The guard over a packing machine needs a roof that lets the operator see in. x and y count from one datum.

The top frame's outer edges are at x ±685, y −565 and 1,356. It is aluminium, with M5 threads at:

- x ±665: y −500, −80, 360, 450, 880 and 1,290;
- y −545 and 1,336: x −580, 0 and 580;
- beams inside the frame, at the same height: (−317, 880), (357, 880), (−222, −80) and (312, −80).

M8 button heads, 14 mm across, stand up from the frame at (±505, −545), (±505, 1,336) and (±665, 490).

Tools will be dropped on it, and it must not shatter. The hall may warm by 15 K after assembly. Our router's table is narrower than this frame. Thirty a year.

Polycarbonate survives a dropped tool where acrylic or plain glass would crack, so the roof is one smoked 4 mm sheet, 1,370 x 1,921 mm and flush with the frame. It weighs 12.6 kg, which two people lift off easily.

It is too wide for our router, so a plastics supplier routs the outline and holes on a larger table. A laser won't do: it chars polycarbonate this thick and leaves heat stress round the edge and holes, from which cracks can start. The routed edge is scraped smooth.

Twenty-two holes take the M5 screws. They are 6.6 mm wide, because the plastic grows more than the aluminium: about 0.046 mm per kelvin at the outermost screws, 1.1 m from the middle. The 0.8 mm of play allows some 17 K. The four screws into the inner beams keep the large middle from sagging and drumming.

Six 18 mm holes clear the M8 heads, so the sheet lies flat on the frame. The corners are rounded by 3 mm.

The model, in build123d:

```python
"""Roof pane."""

from build123d import *

CLEAR = {3: 3.4, 4: 4.5, 5: 5.5, 6: 6.6, 8: 9, 10: 11, 12: 13.5}
PANE_T = 4
LOAD_X = 2930
BEAM_X = 337
PUSH_X = 25
TRACK_X = 267
GUARD_X = 2910
GUARD_END = 665
GUARD_Y = (-545, 1336)
PROFILE = 40
MID_POST_Y = 490
ROOF_SCREW_Y = (-500, -80, 360, 450, 880, 1290)
ROOF_SCREW_X = (-580, 0, 580)
TRACK_SCREW_Y, BEAM_SCREW_Y = ROOF_SCREW_Y[1], ROOF_SCREW_Y[4]
HINGE_POST_X = 505
X, Y, Z = Vector(1, 0, 0), Vector(0, 1, 0), Vector(0, 0, 1)
ACROSS = {"x": (Plane.YZ, X), "y": (Plane.XZ, Y), "z": (Plane.XY, Z)}
BOTH = (-1, 1)


def about(half, middle=0):
    return middle - half, middle + half


def windows(centres, width, height, radius=0):
    with BuildSketch() as sketch:
        with Locations(*centres):
            RectangleRounded(width, height, radius) if radius else Rectangle(width, height)
    return sketch.sketch


def rectangle(u, v, radius=0):
    return windows([(sum(u) / 2, sum(v) / 2)], abs(u[1] - u[0]), abs(v[1] - v[0]), radius)


def circles(centres, d):
    with BuildSketch() as sketch:
        with Locations(*centres):
            Circle(d / 2)
    return sketch.sketch


def pad(axis, sketch, span, mode=Mode.ADD):
    """Extrudes a sketch along an axis; it is drawn in (y, z), (x, z) or (x, y)."""
    plane, way = ACROSS[axis]
    extrude(Pos(way * min(span)) * (plane * sketch), abs(span[1] - span[0]), dir=way, mode=mode)


def cut(axis, sketch, span=about(5000)):
    pad(axis, sketch, span, Mode.SUBTRACT)


def block(x, y, z, radius=0):
    pad("z", rectangle(x, y, radius), z)


def drill(axis, centres, d, span=about(5000)):
    cut(axis, circles(centres, d), span)


ROOF_SCREWS = [*[(s * GUARD_END, y) for s in BOTH for y in ROOF_SCREW_Y], *[(x, y) for x in ROOF_SCREW_X for y in GUARD_Y],
               *[(LOAD_X - GUARD_X + x, y) for s in BOTH for x, y in ((s * BEAM_X, BEAM_SCREW_Y), (PUSH_X + s * TRACK_X, TRACK_SCREW_Y))]]

heads = [(s * x, y) for s in BOTH for x, y in ((HINGE_POST_X, GUARD_Y[0]), (HINGE_POST_X, GUARD_Y[1]), (GUARD_END, MID_POST_Y))]
with BuildPart() as part:
    block(about(GUARD_END + PROFILE / 2), (GUARD_Y[0] - PROFILE / 2, GUARD_Y[1] + PROFILE / 2), (0, PANE_T), 3)
    drill("z", ROOF_SCREWS, CLEAR[6])
    drill("z", heads, 18)

result = part.part
```
